- Joins a large polycarbonate fascia to a steel bearer on a cabinet door, and lets the two grow differently. Nothing may show or pierce the fascia's front.
- Datum: the middle of the bearer. Its crown is 520 mm long and 60 mm high, with long edges rounded to 3 mm. The fascia's back is flat over this area and parallel to it.
- The bearer's depth will be matched to the thickness you choose.
- Four such bearers stand at 900, 1050, 1800 and 2000 mm above ground. The fascia weighs about 4 kg, so even without other support each joint would carry about 10 N downward, for good.
- Motion: over 50 K the fascia slides 1.5 mm against the outermost bearers, up or down, every season.
- -25 to 45 °C, damp, sun on the fascia.
- 3200 pieces a year.

Screws would show, and would hold the plastic where it has to slide. An adhesive foam carries the weight and gives way sideways. I use acrylic foam tape, sticky on both faces, 2 mm thick. A slide of 1.5 mm shears it by 1.5 / 2 = 75% of its thickness, where this kind of tape bears roughly three times its thickness.

The strip is 500 x 40 mm. It stops 10 mm short of the crown's edges all round, so it lies wholly on the flat and not on the rounded bends. Its load is tiny: 10 N / (500 × 40) = 0.0005 MPa, which matters because such tape creeps under a steady pull.

The corners have a radius of 3 mm, since sharp ones lift first.

A steel-rule die cuts the strips from the roll. One size serves all four bearers, which makes 3200 alike.

The part in build123d (millimetres):

```python
"""Bearer tape."""

from build123d import *

BEARER_L, BEARER_CROWN, TAPE_T = 520, 60, 2  # over 50 K the fascia's ends move 1.5, a quarter of what the foam tape bears


def plan(z=0):
    """Sketch plane (x, y), facing up."""
    return Plane.XY.offset(z)


def oblong(on, w, h, r=0, at=((0, 0),)):
    with BuildSketch(on) as sketch:
        with Locations(*at):
            if 2 * r == w == h:
                Circle(w / 2)
            elif 2 * r >= min(w, h):
                SlotOverall(max(w, h), min(w, h), rotation=90 * (h > w))
            elif r:
                RectangleRounded(w, h, r)
            else:
                Rectangle(w, h)
    return sketch.sketch


def slab(on, w, h, t, r=0, at=((0, 0),)):
    extrude(oblong(on, w, h, r, at), t)


with BuildPart() as part:
    slab(plan(), BEARER_L - 20, BEARER_CROWN - 20, TAPE_T, 3)

result = part.part
```
